On top of a talking toy's head sits a pink trim piece that guides the push button, covers a touch-sensing board and lets sound in to a microphone. The datum is the middle of the board's top face, z up. The head's two shells leave a round-ended opening of 22.2 by 14.2 mm, with grooves 15.2 mm wide reaching y = ±8.1 between z = -1.1 and 0.1; their skin peaks at z = 3.1. The board is round-ended, 19.6 by 11.6 by 1 mm, with a notch of radius 1.1 at y = 5.9; it is glued into this piece and lies on ribs of the shells at z = -1. The button is 8 mm in diameter with its top at z = 3.25; its 9.4 mm flange lies from z = 0.45 to 1.45, and it moves 0.45 mm down and 0.2 mm up. A rubber tube, 2.8 mm in diameter and 1.9 mm long, stands on the board at x = 7.6 and must be squeezed by about a fifth. Flat objects in a bag must not reach the button.

The shells close round this piece, so two tabs, 15 mm wide and 1 mm thick, hold it in their grooves without screws or glue. Their upper edges are chamfered to find the way in.

The top is part of a sphere of 36 mm radius that peaks at z = 3.7. At the rim of the button's bore it is still about 0.2 mm above the cap, so a flat object rests on the crown.

The 8.3 mm bore guides the cap. Below it a pocket 9.8 mm wide and 1.65 mm deep leaves the flange its travel and keeps the cap from falling out. The microphone's tube sits in a seat 1.5 mm deep, which squeezes it by 0.4 mm round a 1 mm port.

A rim 1.1 mm thick surrounds the board, and a lug in it fits the board's notch, so the board goes in one way round. Pink polycarbonate is injection moulded, with all pockets open downward and the gate on a hidden tab.

CAD program (CadQuery, mm):

```python
"""Crown. Its origin is the middle of the underside, where the touch electrode lies."""

import cadquery as cq

DRAFT = 1  # degrees, on the outer wall
GAP = 0.1  # round what nests, is trapped or is bonded
RUN = 0.15  # round what slides or turns
LEAD_IN = 0.3
CROWN_W, CROWN_TOP, CROWN_R, CROWN_ROUND = 22, 23.4, 36, 0.6
CROWN_D, CROWN_UNDER, CROWN_RIM = 14, 19.7, 1.1
CROWN_TAB_W = 15
CROWN_TAB_Y = 8
CROWN_BOARD_T, CROWN_KEY_D = 1.0, 2  # a lug in the crown lets the board in one way round only
CAP_D = 8
CAP_FLANGE_D = 9.4
CAP_FLANGE_T = 1.0
CAP_PLAY = 0.2
SWITCH_TRAVEL, OVERTRAVEL = 0.25, 0.2  # its rubber stem gives the rest, until the cap's flange lands on the board
CAP_STROKE = SWITCH_TRAVEL + OVERTRAVEL
MIC_X, MIC_PORT_D = 7.6, 1.0
BOOT_SEAT = 1.5
BOOT_SEAT_D = 3.4


def crown_sphere():
    return (
        cq.Workplane("XY")
        .sphere(CROWN_R)
        .rotate((0, 0, 0), (0, 1, 0), 90)
        .translate((0, 0, CROWN_TOP - CROWN_R - CROWN_UNDER))
    )


high = CROWN_TOP - CROWN_UNDER
crown = (
    cq.Workplane("XY")
    .workplane(offset=-CROWN_BOARD_T)
    .slot2D(CROWN_W, CROWN_D)
    .extrude(2 * high, taper=DRAFT)
    .intersect(crown_sphere())
    .faces("%SPHERE")
    .edges()
    .fillet(CROWN_ROUND)
)
tabs = (
    cq.Workplane("XY", origin=(0, 0, -CROWN_BOARD_T))
    .box(CROWN_TAB_W, 2 * CROWN_TAB_Y, CROWN_BOARD_T, centered=(True, True, False))
    .edges("|X and >Z")
    .chamfer(LEAD_IN)
)
key = (
    cq.Workplane("XY")
    .center(0, CROWN_D / 2 - CROWN_RIM)
    .circle(CROWN_KEY_D / 2)
    .extrude(-CROWN_BOARD_T)
)
board = (
    cq.Workplane("XY")
    .slot2D(CROWN_W - 2 * CROWN_RIM, CROWN_D - 2 * CROWN_RIM)
    .extrude(-CROWN_BOARD_T)
    .cut(key)
)
cap = (
    cq.Workplane("XY")
    .circle(CAP_D / 2 + RUN)
    .extrude(high)
)
flange = (
    cq.Workplane("XY")
    .circle(CAP_FLANGE_D / 2 + 2 * GAP)
    .extrude(CAP_STROKE + CAP_FLANGE_T + CAP_PLAY)
)
boot = cq.Workplane("XY").center(MIC_X, 0).circle(BOOT_SEAT_D / 2).extrude(BOOT_SEAT)
port = cq.Workplane("XY").center(MIC_X, 0).circle(MIC_PORT_D / 2).extrude(high)

result = crown.union(tabs).cut(board).cut(cap).cut(flange).cut(boot).cut(port)
```
